Under a survey drone, a lidar in its cradle (1.1 kg together) turns on a hollow shaft, and one body must hold that shaft's bearings, motor and seal in line. The datum is the inner face of the housing's end wall, x outward. The wall has a 58 mm bore, at least 3.2 mm deep, and four M3 threads, tapped right through, on a 66 mm circle, reached from inside. The two bearings are 25 × 37 × 7 mm and start at x = −14.5 and −1.5, with a 1 mm wave washer after the first. The motor's stator, 50 mm across and 8 long, starts at x = −31.5; a 37 mm shaft seal fills x = 8.5 to 12.5; a plate closes the inner end at x = −47.5 with four M2 screws on a 54 mm circle. The lidar's centre is at x = 85.5 and may see 3 g. Rain must stay out. Build 400 a year.

Play or misalignment here becomes error in the scan, so I turn the barrel in one piece from 6061-T6, with both bearing seats on one axis. At 3 g the lidar weighs 32 N, 83.5 mm beyond the outer bearing. With 13 mm between bearing centres, the outer one sees about 240 N.

The seats are 37.01 mm, so the outer rings slide and the wave washer can preload them. A shoulder of 33 mm bore between them takes that push. The stator is bonded into a 50.06 mm bore.

A 74 mm flange, 3 mm thick, bears on the wall from inside, and an O-ring groove just beyond it seals the 58 mm bore. The four M3 screws lie outside that ring in through threads, so they go in with threadlocker, which keeps the rain out there. The outside steps down to 53 and 43 mm behind the flange, and a ring-shaped pocket is cut into the outer end. Both save mass and still leave 3 mm round the inner bearing's seat.

The part in FreeCAD (millimetres):

```python
"""Drive barrel. The wall's inner face, the brief's x = 0, lies at x = 57.5 here."""

import math
import FreeCAD as App
import Part
from FreeCAD import Vector

SEAT_PLAY = 0.01
GLAND_DEPTH = 1.2
GLAND_W = 2
CLEAR = {2: 2.4, 2.2: 2.6, 2.5: 2.9, 2.9: 3.4, 3: 3.4, 4: 4.5}


def gland(radius, floor, start):
    """The corners of an O-ring's groove in a turned profile."""
    return [(radius, start), (floor, start), (floor, start + GLAND_W), (radius, start + GLAND_W)]


HEAD_FLOOR_X = 57.5
BIG_BEARING, HEAD_BEARINGS_X = (25, 37, 7), (43, 56)  # 6805
BARREL_D, BARREL_X, BARREL_SCREW_R, BACK_SCREW_R, TORQUE_X = 58, (10, 71), 33, 27, 26
FLANGE_X, WAIST_D, WAIST_X, BIG_SEAT_R = HEAD_FLOOR_X - 3, 53, 20, (BIG_BEARING[1] + SEAT_PLAY) / 2
HEAD_SPRING, BARREL_POCKET = (31.5, 36.6, 0.4, 1), (20.7, 26.3, 59)  # wave washer behind the inner bearing; the pocket's radii and floor
HEAD_SPRING_X = HEAD_BEARINGS_X[0] + BIG_BEARING[2]
FLANGE_D = 74
THROAT_D = 43
THROAT_X = 45.5
BARREL_GLAND = (BARREL_D / 2 - GLAND_DEPTH, HEAD_FLOOR_X + 0.6)
BARREL = [(25.03, BARREL_X[0], 0.4), (BARREL_D / 2, BARREL_X[0], 0.4), (BARREL_D / 2, WAIST_X), (WAIST_D / 2, WAIST_X), (WAIST_D / 2, THROAT_X), (THROAT_D / 2, THROAT_X), (THROAT_D / 2, FLANGE_X),
          (FLANGE_D / 2, FLANGE_X, 0.4), (FLANGE_D / 2, HEAD_FLOOR_X, 0.4), (BARREL_D / 2 - 0.03, HEAD_FLOOR_X), *gland(BARREL_D / 2 - 0.03, *BARREL_GLAND), (BARREL_D / 2 - 0.03, BARREL_X[1], 1),
          (BIG_SEAT_R, BARREL_X[1], 0.6), (BIG_SEAT_R, 56), (16.5, 56), (16.5, HEAD_SPRING_X + HEAD_SPRING[3]), (BIG_SEAT_R, HEAD_SPRING_X + HEAD_SPRING[3]),
          (BIG_SEAT_R, 43, 0.5), (23.8, 43), (23.8, TORQUE_X + 8), (25.03, TORQUE_X + 8)]


def oblong(x0, x1, y0, y1):
    return [(x0, y0), (x1, y0), (x1, y1), (x0, y1)]


def ring_of(radius, count, first=0):
    return [(radius * math.cos(a), radius * math.sin(a)) for a in (math.radians(first + 360 * k / count) for k in range(count))]


def chamfered(profile):
    """The points (radius, height) of a turned profile; a third number chamfers that corner."""
    points = []
    for k, (r, h, *size) in enumerate(profile):
        for other in (profile[k - 1], profile[(k + 1) % len(profile)]) if size else ():
            far = math.hypot(other[0] - r, other[1] - h)
            points.append((r + (other[0] - r) * size[0] / far, h + (other[1] - h) * size[0] / far))
        points += [] if size else [(r, h)]
    return points


ALONG_X = Vector(1, 0, 0)  # places are (y, z), heights x


def turned(profile):
    """A profile revolved about the x axis."""
    points = [Vector(h, r, 0) for r, h in chamfered(profile)]
    return Part.Face(Part.makePolygon(points + points[:1])).revolve(Vector(0, 0, 0), ALONG_X, 360)


def pegs(places, d, start, end):
    """A cylinder at each place (y, z), from one height to another."""
    return [Part.makeCylinder(d / 2, end - start, Vector(start, y, z), ALONG_X) for y, z in places]


barrel = turned(BARREL)
barrel = barrel.cut(turned(oblong(*BARREL_POCKET, BARREL_X[1])))
barrel = barrel.cut(pegs(ring_of(BARREL_SCREW_R, 4, 45), CLEAR[3], FLANGE_X, HEAD_FLOOR_X))
barrel = barrel.cut(pegs(ring_of(BACK_SCREW_R, 4, 45), 2, BARREL_X[0], BARREL_X[0] + 6))

result = barrel
Part.show(result)
```
